Behind a stepping motor's brake, this plate closes the housing and carries the encoder. Take the housing's rear face as datum. The housing is 55 mm across, with a 52.6 mm bore 1.8 mm deep and an inner groove 2.3 mm wide, centred up to 25.4 mm from the axis, that must set the plate's angle; seen from behind, with y up, it lies at the left, on −x. Four M3 × 40 screws, at 45° to the axes on a 49.5 mm circle, thread into a part 32.5 mm ahead and may enter it by 5 mm. Brake screw heads come within 0.1 mm of the datum. The encoder stands on a face 6.5 mm behind it, centred by an 11.9 mm pilot 1 mm high. Its four M2 screws sit at (±9.525, 0) and (±10.2, 12.5), all turned anticlockwise by 18°, and enter up to 4.8 mm. A 6 mm shaft needs a 6 × 14 × 4 lip seal against brake dust. Two leads pass a grommet for a 5 mm hole in a 1.5 mm panel, 19.2 mm out on the same 18° line. It may reach 95 °C; 3,000 are needed a year.

Bosses, screw pockets and a seal seat crowd into 6.5 mm of height, so I die-cast the plate in A380 and turn the faces that locate. A painted outside finishes it.

A 52.55 mm spigot, 1.5 mm long, centres the plate in the housing. A small lug, 2 mm across at its tip, enters the groove, so the plate can go on at one angle only. The screw heads sit in pockets open to the rim, on seats 2.5 mm above the datum: 40 − 32.5 − 2.5 gives the 5 mm of thread allowed.

The web is 2.5 mm thick. M2 threads would be too short in it, so four bosses deepen them to 5.5 mm. A central boss holds the seal against a lip, and the 12 mm hole behind it takes the encoder's pilot. Round the grommet's hole the web is thinned to 1.5 mm.

CAD program (CadQuery, mm):

```python
"""End plate."""

import math
import cadquery as cq

END_PLATE_AT = 81.5
ENCODER_AT = 88
EDGE = 0.3  # chamfer of edges and lead-ins
TIE_PCD = 49.5
M3_CLEAR = 3.4
M3_COUNTERBORE = 6.2
TIE_PLACES = [(TIE_PCD / 2 * math.cos(math.radians(a)), TIE_PCD / 2 * math.sin(math.radians(a))) for a in (45, 135, 225, 315)]
STOCK = 0.5
OUTER_DRAFT = 1.2
INNER_DRAFT = 2.5
CAST_R = 1
BOSS_R = 0.6
ROOM_D = 48
SPIGOT_L = 1.5
SCALLOP_D = 5
HOUSING_D = 55
HOUSING_BORE = 52.6
SPIGOT_PLAY = 0.05
SPIGOT_D = HOUSING_BORE - SPIGOT_PLAY
LUG_R, LUG_W, LUG_L = 24.2, 2, 1.8  # the lug for the housing's groove: its place from the axis, its width at the tip, and its length past the spigot
END_PLATE_T = ENCODER_AT - END_PLATE_AT
END_PLATE_SEAT = 2.5  # under the screw heads
END_PLATE_WEB = 2.5
END_PLATE_HOLE = 12
END_PLATE_BOSS_D, END_PLATE_BOSS_H = 5, 3
SEAL_D, SEAL_W, SEAL_BOSS_D = 14, 4, 18  # keeps the brake's dust from the encoder
SEAL_SEAT = END_PLATE_T - END_PLATE_WEB - END_PLATE_BOSS_H + SEAL_W
GROMMET_HOLE = 5
GROMMET_D = 8
GROMMET_T = 1.5
GROMMET_PLACE = (19.2, 0)  # beside the encoder
ENCODER_TURN = 18
BASE_SCREWS = [(x * 19.05 / 2, 0) for x in (-1, 1)]
COVER_SCREWS = [(x * 10.2, 12.5) for x in (-1, 1)]


def lean(depth, draft):
    return depth * math.tan(math.radians(draft))


def turned_places(places, angle):
    c, s = math.cos(math.radians(angle)), math.sin(math.radians(angle))
    return [(x * c - y * s, x * s + y * c) for x, y in places]


def half_section(*corners):
    """A section to revolve about z. Each corner is (radius, z)."""
    return cq.Workplane("XZ").polyline(corners).close()


def posts(places, diameter, start, length, draft):
    """Round posts that have their diameter at z = start, and taper along their length."""
    return cq.Workplane("XY", origin=(0, 0, start)).pushPoints(places).circle(diameter / 2).extrude(length, taper=draft)


def cast_bosses(places, diameter, top, floor):
    """Bosses that grow from z = top to a floor above it, and blend into it."""
    foot = diameter / 2 + lean(floor - top, INNER_DRAFT)
    boss = (
        half_section(
            (0, top), (diameter / 2, top), (foot, floor), (foot + 2 * BOSS_R, floor),
            (foot + 2 * BOSS_R, floor + STOCK), (0, floor + STOCK))
        .revolve()
        .edges(cq.selectors.RadiusNthSelector(1))
        .fillet(BOSS_R)
        .val()
    )
    return cq.Workplane("XY").pushPoints(places).eachpoint(lambda loc: boss.moved(loc))


def scallops(start, length):
    """Notches in the end plate's spigot at the four screws, open to the rim, that are as wide as the scallop at z = start."""
    growth = 2 * lean(length, 2 * INNER_DRAFT)
    return (
        cq.Workplane("XY", origin=(0, 0, start - length))
        .polarArray(TIE_PCD / 2 + SCALLOP_D, 45, 360, 4)
        .slot2D(3 * SCALLOP_D + growth, SCALLOP_D + growth)
        .extrude(length, taper=2 * INNER_DRAFT)
    )


ENCODER_HOLES = turned_places(BASE_SCREWS + COVER_SCREWS, ENCODER_TURN)
GROMMET_HOLES = turned_places([GROMMET_PLACE], ENCODER_TURN)


def end_plate_blank():
    """The outside of the casting. z = 0 bears on the housing; the die parts at the stock under it."""
    back, rim, spigot = END_PLATE_T + STOCK, HOUSING_D / 2, SPIGOT_D / 2 + STOCK
    return half_section(
        (0, -SPIGOT_L), (spigot - lean(SPIGOT_L, 2 * INNER_DRAFT), -SPIGOT_L), (spigot, -STOCK), (rim, -STOCK),
        (rim - lean(back + STOCK, OUTER_DRAFT), back), (0, back)).revolve()


def end_plate_casting():
    floor, wall = END_PLATE_T - END_PLATE_WEB, ROOM_D / 2
    room = (
        half_section((0, -SPIGOT_L), (wall + lean(floor + SPIGOT_L, INNER_DRAFT), -SPIGOT_L), (wall, floor), (0, floor))
        .revolve()
        .faces(">Z").edges().fillet(CAST_R)
        .cut(cast_bosses(ENCODER_HOLES, END_PLATE_BOSS_D, floor - END_PLATE_BOSS_H, floor))
        .cut(cast_bosses([(0, 0)], SEAL_BOSS_D, floor - END_PLATE_BOSS_H, floor))
        .union(posts([(0, 0)], SEAL_D - 2 * STOCK, floor - END_PLATE_BOSS_H, END_PLATE_BOSS_H, 2 * INNER_DRAFT))
        .cut(posts(TIE_PLACES, M3_COUNTERBORE + 2.6, 0, END_PLATE_T, -INNER_DRAFT))
        .union(posts(GROMMET_HOLES, GROMMET_D + 0.6, floor - 1, END_PLATE_WEB - GROMMET_T + 1, INNER_DRAFT))
    )
    depth, reach = SPIGOT_L + 1, HOUSING_BORE / 2 + 0.3
    scallop_limit = half_section(
        (0, STOCK - depth), (reach + lean(depth, 6 * INNER_DRAFT), STOCK - depth), (reach, STOCK), (0, STOCK)).revolve()
    return (
        end_plate_blank()
        .cut(room)
        .cut(scallops(STOCK, depth).intersect(scallop_limit))
        .union(posts([(-LUG_R, 0)], LUG_W, -SPIGOT_L - LUG_L, LUG_L + SPIGOT_L + floor + STOCK, -INNER_DRAFT))
    )


spigot, rim, seat, mouth = SPIGOT_D / 2, HOUSING_D / 2, SEAL_D / 2, SEAL_SEAT - SEAL_W
plate = end_plate_casting()
plate = plate.cut(half_section(  # spigot and shoulder for the housing
    (spigot - EDGE - 1, -SPIGOT_L - 1), (spigot, EDGE - SPIGOT_L), (spigot, 0), (rim + 1, 0), (rim + 1, -SPIGOT_L - 1)).revolve())
plate = plate.cut(half_section(  # the seal's seat, the encoder's pilot hole and its face
    (0, 0), (seat + EDGE, 0), (seat + EDGE, mouth), (seat, mouth + EDGE), (seat, SEAL_SEAT), (END_PLATE_HOLE / 2, SEAL_SEAT),
    (END_PLATE_HOLE / 2, END_PLATE_T), (rim - 2 * EDGE, END_PLATE_T), (rim + EDGE, END_PLATE_T - 3 * EDGE),
    (rim + EDGE, END_PLATE_T + 1), (0, END_PLATE_T + 1)).revolve())
plate = plate.cut(  # pockets for the screw heads, open to the rim
    cq.Workplane("XY", origin=(0, 0, END_PLATE_SEAT))
    .polarArray(TIE_PCD / 2 + M3_COUNTERBORE / 2, 45, 360, 4)
    .slot2D(2 * M3_COUNTERBORE, M3_COUNTERBORE)
    .extrude(END_PLATE_T)
)
for places, diameter in ((TIE_PLACES, M3_CLEAR), (ENCODER_HOLES, 2), (GROMMET_HOLES, GROMMET_HOLE)):
    plate = plate.copyWorkplane(cq.Workplane("XY")).pushPoints(places).circle(diameter / 2).cutThruAll()

result = plate
```
